A tracked robot rolls on pairs of these wheels, one on each end of a turning axle, and a year's build takes 1,440. Measured outward from the pair's middle plane, a bearing's inner ring ends at 12 mm, the arm at 16 mm, the track's guide horns fill 17 to 29 mm, the 19.95 mm axle ends at 50 mm with an M8 thread 25 mm deep, and the track's edge is at 65 mm. The track's inner face runs 45 mm below the axle's centre, with horns 18 mm high; a kerb can put 2.6 kN on one wheel, in mud, grit and water.

The axle's height over the track sets the diameter at 90 mm. The tread runs from 30 to 62 mm, which leaves 1 mm to the guide horns and stays inside the belt's edge.

A boss 26 mm across reaches in past the horns to the bearing. The horns' tips come within 27 mm of the axis, so they clear the boss by 14 mm. The bore is 0.5 mm deeper than the axle's end. One countersunk M8 screw through the closed outer face therefore clamps the boss onto the bearing's inner ring and does not bottom on the axle. Its head lies flush, where stones can't catch it.

I turn the wheel from a sawn slug of 6061-T6. It weighs about 0.54 kg against 1.6 kg in steel, which saves some 12 kg on a robot. The tread has 2 mm chamfers, so that its edges don't cut the rubber.

The part in CadQuery (millimetres):

```python
"""Road wheel."""

import cadquery as cq

CLEAR = {3: 3.4, 4: 4.5, 5: 5.5, 6: 6.6, 8: 9, 10: 11}
SINK = 2.24  # ISO 10642 head, in thread diameters
ROAD_D = 90
WHEEL_IN = 30
WHEEL_OUT = 62


def wheel(d, out):
    """One of a pair of wheels: its boss clamps the bearings' inner rings, and the guide horns pass behind it."""
    disc = (
        cq.Workplane("XY", origin=(0, 0, WHEEL_IN))
        .circle(d / 2)
        .extrude(out - WHEEL_IN)
        .faces("<Z or >Z")
        .edges()
        .chamfer(2)
    )
    boss = cq.Workplane("XY", origin=(0, 0, 12)).circle(26 / 2).extrude(WHEEL_IN - 12)
    bore = cq.Workplane("XY", origin=(0, 0, 12)).circle(20 / 2).extrude(50.5 - 12)
    return (
        disc.union(boss)
        .cut(bore)
        .faces("<Z")
        .edges()
        .chamfer(0.5)
        .faces(">Z")
        .workplane(origin=(0, 0, out))
        .cskHole(CLEAR[8], SINK * 8, 90)
    )


def make_road_wheel():
    return wheel(ROAD_D, WHEEL_OUT)


result = make_road_wheel()
```
